Inside a hand console, this part backs the display and carries the electronics. Datum: the console's centre, seen from behind.
- It rests on a shelf in the case, with M3 threads at (±60, 54.5) and (±60, -57).
- Room: stick units begin at x ±90; bosses for the lid's screws come in to y ±59.5 near x ±45.
- Front side: two foam pads press the display forward.
- Rear side: two boards with M3 holes on 76 x 38 mm, centred at (±44, 26), and two radio modules with M3 holes 37 mm apart in y, centred at (±71, -26). All sit 6 mm above the shelf.
- A 310 g battery stands in a frame with four tongues, 2.5 x 12 mm, at (±51.75, -17) and (±51.75, -45).
- The display's flat cable must pass through between boards and battery.
- 5 g knocks; 200 a year.

One flat sheet can do all of this, so I laser-cut it from 1.5 mm 5052, with no bends. At 174 x 117 mm it stays 3 mm off the stick units and 1 mm off the lid-screw bosses.

The lower screws, at y -57, would then sit almost on the plate's edge, which is at -58.5. Two 9 mm ears carry them. Making the whole plate taller would run it into the bosses.

Twelve 4.2 mm holes take press-in M3 standoffs, so boards go on from the rear with nothing loose on the display side. A press fit needs a closer size than the laser gives, so these holes are drilled in a jig.

Four slots, 2.9 x 12.4 mm, give the frame's tongues 0.2 mm all round and hold the battery sideways without screws. The cable passes through a 30 x 4 mm slot at (44, -0.5), in the free strip between board and battery. Tumbling takes the burr off that slot before a cable rubs on it.

The model, in OpenSCAD:

```openscad
// Screen plate.

$fn = 96;

RADIO_PITCH = 37;
PLATE = [174, 117];
PLATE_T = 1.5;
RIBBON_SLOT = [30, 4];
RIBBON_AT = [44, -0.5];
PLATE_SCREW_X = 60;
PLATE_SCREW_Y = [54.5, -57];
PLATE_EAR = 9;
STANDOFF_D = 4.2;
CARD_AT = [44, 26];
CARD_PITCH = [76, 38];
CONSOLE_RADIO_AT = [71, -26];
PACK = [100, 48, 28.5];
PACK_Y = -31;
FRAME_PLAY = 0.5;
FRAME_T = 2.5;
TONGUE = [12, 1.3];  // its four tongues in the screen plate
TONGUE_Y = 14;
TONGUE_PLAY = 0.2;
CLEAR_3 = 3.4;

function four(x, y) = [[x, y], [-x, y], [-x, -y], [x, -y]];

PLATE_SCREWS = [for (y = PLATE_SCREW_Y, side = [1, -1]) [side * PLATE_SCREW_X, y]];
TONGUES = four(PACK[0] / 2 + FRAME_PLAY + FRAME_T / 2, TONGUE_Y);
CARD_HOLES = four(CARD_PITCH[0] / 2, CARD_PITCH[1] / 2);
PLATE_STANDOFFS = concat(
    [for (side = [-1, 1], p = CARD_HOLES) [side * CARD_AT[0] + p[0], CARD_AT[1] + p[1]]],
    [for (side = [-1, 1], end = [-1, 1])
        [side * CONSOLE_RADIO_AT[0], CONSOLE_RADIO_AT[1] + end * RADIO_PITCH / 2]]
);

module rounded_rectangle(size, r) {
    offset(r = r)
        square([size[0] - 2 * r, size[1] - 2 * r], center = true);
}

module slot(size) {
    hull()
        for (side = [-1, 1])
            translate([side * (size[0] - size[1]) / 2, 0])
                circle(d = size[1]);
}

module holes(d, places) {
    for (p = places)
        translate(p)
            circle(d = d);
}

linear_extrude(height = PLATE_T)
    difference() {
        union() {
            rounded_rectangle(PLATE, 4);
            for (i = [2, 3])
                translate(PLATE_SCREWS[i])
                    rounded_rectangle([PLATE_EAR, PLATE_EAR], 2);
        }
        for (p = TONGUES)
            translate([p[0], PACK_Y + p[1]])
                square([FRAME_T + 2 * TONGUE_PLAY, TONGUE[0] + 2 * TONGUE_PLAY], center = true);
        translate(RIBBON_AT)
            slot(RIBBON_SLOT);
        holes(CLEAR_3, PLATE_SCREWS);
        holes(STANDOFF_D, PLATE_STANDOFFS);
    }
```
